Each of a chuck's three key-driven pinions must turn freely but stay in its bore, and a pin from the chuck's back does this. The pinion is 25 mm across and its axis is 21.5 mm above the back face. Its groove is 4.1 mm wide and 20.6 mm across at the bottom, centred 72 mm from the chuck's axis; the pin's axis passes 12.5 mm to the side of the pinion's. Gripping pushes the pinion outward with about 0.9 kN. A plate lies flat on the chuck's back, so nothing may project there, and the pin must come out for service. With three per chuck, 4,500 are needed a year.

The pin lies half in the groove and half in the chuck's metal, like a key. A 4 mm shank fills the 4.1 mm groove with little end play and reaches about 2 mm into the pinion.

It is 27 mm long. Set 1 mm below the back face, it ends at 28 mm, 6.5 mm past the pinion's axis, so the groove bears on it to both sides of the middle. Even if a single cross-section carried the push, shear would be 900 / 12.6 = 72 MPa, which suits C45 without hardening.

The last 6 mm is an M6 thread with a screwdriver slot. It holds the pin in place and draws it out again, and it needs no projecting head. The pin is turned from bar and blackened, with a 0.5 mm chamfer at its tip for entry.

The part in FreeCAD (millimetres):

```python
"""Retaining pin. z = 0 is its slotted end, 1 mm inside the chuck's back face; the tip, at z = -27, points into the chuck."""

import FreeCAD as App
import Part
from FreeCAD import Vector

EDGE = 0.5
GRIP_D = 16.5
DRIVER_SLOT = 1.2, 1.5
PIN_D = 4
PIN_L = 27
PIN_HEAD = (6, 6)


def half_section(*corners):
    """The section of a turned piece, from corners (diameter, z) or (diameter, z, chamfer)."""
    points = []
    for i, (d, z, *size) in enumerate(corners):
        corner = Vector(d / 2, 0, z)
        if size:
            for d2, z2, *_ in (corners[i - 1], corners[(i + 1) % len(corners)]):
                along = (Vector(d2 / 2, 0, z2) - corner).normalize()
                points.append(corner + along * size[0])
        else:
            points.append(corner)
    return Part.Face(Part.makePolygon(points + points[:1]))


def driver_slot(top):
    width, depth = DRIVER_SLOT
    return Part.makeBox(width, GRIP_D, depth, Vector(-width / 2, -GRIP_D / 2, top - depth))


def pin_section():
    d, head = PIN_HEAD
    return half_section((0, -PIN_L), (PIN_D, -PIN_L, EDGE), (PIN_D, -head), (d, -head, EDGE), (d, 0), (0, 0))


pin = pin_section().revolve(Vector(0, 0, 0), Vector(0, 0, 1), 360)
pin = pin.cut(driver_slot(0))

result = pin
Part.show(result)
```
